A robot's neck needs a mount across the top of its torso, 60 a year. The torso's two side plates are 20 mm thick, with their centres 122 mm to each side of the neck's upright pan axis, and their level top edges are the datum for height. A servo hangs below the mount, its case against the underside. Its M2.5 threads lie 16 mm ahead of the axis and 34 behind, 13 to each side. Its horn and a spacer on it, both 24 mm across, turn up through the mount, and a neck bracket sweeps a circle of 33 mm radius 9 mm above the datum. The head's cable, three leads in a bundle 10 mm across, comes up 63 mm behind the axis. The head weighs about 1 kg, and the servo stalls at 9 N m.

The bracket passes 9 mm above the side plates, so the mount can be 8 mm thick at most if 1 mm is to stay free. I use all 8, in milled 6061, because the span between the side plates is 224 mm and any give there shakes the cameras.

The plan is a broad bar across the rear that tapers forward to the servo. It is 258 mm wide where it lies on the side plates and 60 wide ahead of the pan axis. Two M5 screws go down into each side plate, 22 mm apart, so the bar can't swivel.

The horn's hole is 26 mm, 1 mm clear all round, and the cable's is 14. The servo's four screws are sunk 3 mm, because the front pair lies under the sweeping bracket. The M5 heads are far outside its circle and stay on the surface.

CAD program (FreeCAD, mm):

```python
"""Torso yoke. x is forward and z up; the side plates' top edges lie at z = 2, and the pan axis at x = 215, y = 0."""

import FreeCAD as App
import Part
from FreeCAD import Vector

SHOULDER_Y = 235
SHOULDER_Z = -58
NECK_X = 215
CLEARANCE = {2.5: 2.9, 2.9: 3.4, 3: 3.4, 4: 4.5, 5: 5.5, 6: 6.6, 8: 9, 10: 11}
COUNTERBORE = {2.5: 5.2, 2.9: 6.5, 3: 6.5, 4: 7.8, 5: 9.2, 6: 11, 8: 14, 10: 17.5}


def both(points):
    """A half outline on y > 0, closed by its mirror image."""
    return [*points, *((x, -y) for x, y in reversed(points))]


def grid(xs, ys):
    return [(x, y) for x in xs for y in ys]


def bore(d, depth, places):
    return [Part.makeCylinder(d / 2, depth, p - Vector(0, 0, depth)) for p in places]


def boss(d, height, places):
    return [Part.makeCylinder(d / 2, height, p) for p in places]


SEAL_LIP = 5  # of the seat plate, in front of the crossed roller bearing
SPIGOT = 2
STAND = 5  # output face above the seat plate
ROLLER_W = 13
PLATE_TOP = -STAND
PLATE_LOW = PLATE_TOP - SEAL_LIP - ROLLER_W - SPIGOT

BAR_IN = -98
SERVO_NOSE = 20
SERVO_TAIL = 38
HORN_D = 24
SERVO_HOLES = grid((SERVO_NOSE - 4, 4 - SERVO_TAIL), (-13, 13))

FLANK_OUT, FLANK_IN = SHOULDER_Y + BAR_IN + PLATE_TOP, SHOULDER_Y + BAR_IN + PLATE_LOW
FLANK_TOP = SHOULDER_Z + 60
YOKE_T = 8
YOKE_TOP = FLANK_TOP + YOKE_T
FLANK_Y = (FLANK_IN + FLANK_OUT) / 2
YOKE_SCREWS = [Vector(x, y, YOKE_TOP) for x, y in grid((146, 168), (-FLANK_Y, FLANK_Y))]
PAN_GRIP = 5
PAN_SERVO_SCREWS = [Vector(NECK_X + x, y, FLANK_TOP + PAN_GRIP) for x, y in SERVO_HOLES]
HEAD_CABLE_X = 152

corners = [Vector(x, y, FLANK_TOP) for x, y in both([(136, 129), (180, 129), (242, 30)])]
yoke = Part.Face(Part.makePolygon(corners + corners[:1])).extrude(Vector(0, 0, YOKE_T))

# Upright corners: 10 at the front, 6 elsewhere
for radius, x_min, x_max in ((6, 135, 181), (10, 241, 243)):
    edges = [e for e in yoke.Edges
             if abs(e.BoundBox.ZLength - YOKE_T) < 0.01 and x_min < e.CenterOfMass.x < x_max]
    yoke = yoke.makeFillet(radius, edges)

holes = bore(HORN_D + 2, YOKE_T, [Vector(NECK_X, 0, YOKE_TOP)])
holes += bore(14, YOKE_T, [Vector(HEAD_CABLE_X, 0, YOKE_TOP)])
holes += bore(CLEARANCE[2.5], PAN_GRIP, PAN_SERVO_SCREWS)
holes += boss(COUNTERBORE[2.5], 3, PAN_SERVO_SCREWS)
holes += bore(CLEARANCE[5], YOKE_T, YOKE_SCREWS)
for hole in holes:
    yoke = yoke.cut(hole)

result = yoke
Part.show(result)
```
